Please design the skin over a mower's six push-buttons. It keeps rain and dirt out of the holes above the switches, and a finger presses through it. A hinged lid covers the keypad, but not tightly.

The film lies on a flat ASA plateau, 81.4 mm wide (x) and 88.4 mm deep (y), with 5.7 mm corner radii. From its centre, the keys are at x −20, 0 and +20 in two rows, y −14.5 and +12.5. Each has a 16 mm round hole, with the top of its switch 0.1 mm below the plateau's surface. Two 3 mm lamp holes are at x ±10, y +32.5, and their light should show. A key should need 3 to 4 N, and must feel the same after years of use at 5 to 40 °C. 10,000 a year.

The film is the spring that a finger bends over a 16 mm hole, so its thickness sets the feel. Polyester of 0.18 mm brings a key to an estimated 3.5 N, switch included. That is to be tested. PET stands repeated bending better than polycarbonate, which tends to crack, and a sheet this thin still lets the lamps glow through.

One sheet of 78 × 85 mm covers all eight holes, so there is no edge between keys for water to enter. It ends 1.7 mm inside the plateau, where a fingernail does not catch it so easily, and its 4 mm corners resist peeling. The nearest hole is 8.5 mm from the film's edge, all of it bonded.

Adhesive over the keys would stick to the switches and spoil their feel. It therefore comes as a sheet of its own, in which six 16 mm holes are punched to match those of the keys before it is laminated to the polyester. At 0.05 mm thick it lifts the film to 0.15 mm above the switches, which the test of the feel must include. A steel-rule die then cuts the outline in register with the adhesive's holes. The polyester itself is plain, with no holes, so it can be laid by hand without lining up anything but the rim. A mark on the liner shows the lamps' end, since the adhesive's holes lie 1 mm off the middle.

CAD program (FreeCAD, mm):

```python
"""Keypad film. The plateau's centre, from which the keys are measured, is at x = 0, y = -120.5 here; the bonded underside is at z = 0."""

import FreeCAD as App
import Part
from FreeCAD import Vector

FILM = (-39, 39, -163, -78, 4)  # x0, x1, y0, y1, corner radius
FILM_T = 0.18

x0, x1, y0, y1, r = FILM
film = Part.makeBox(x1 - x0, y1 - y0, FILM_T, Vector(x0, y0, 0))
corners = [e for e in film.Edges if abs(e.Length - FILM_T) < 1e-6]
film = film.makeFillet(r, corners)

result = film
Part.show(result)
```
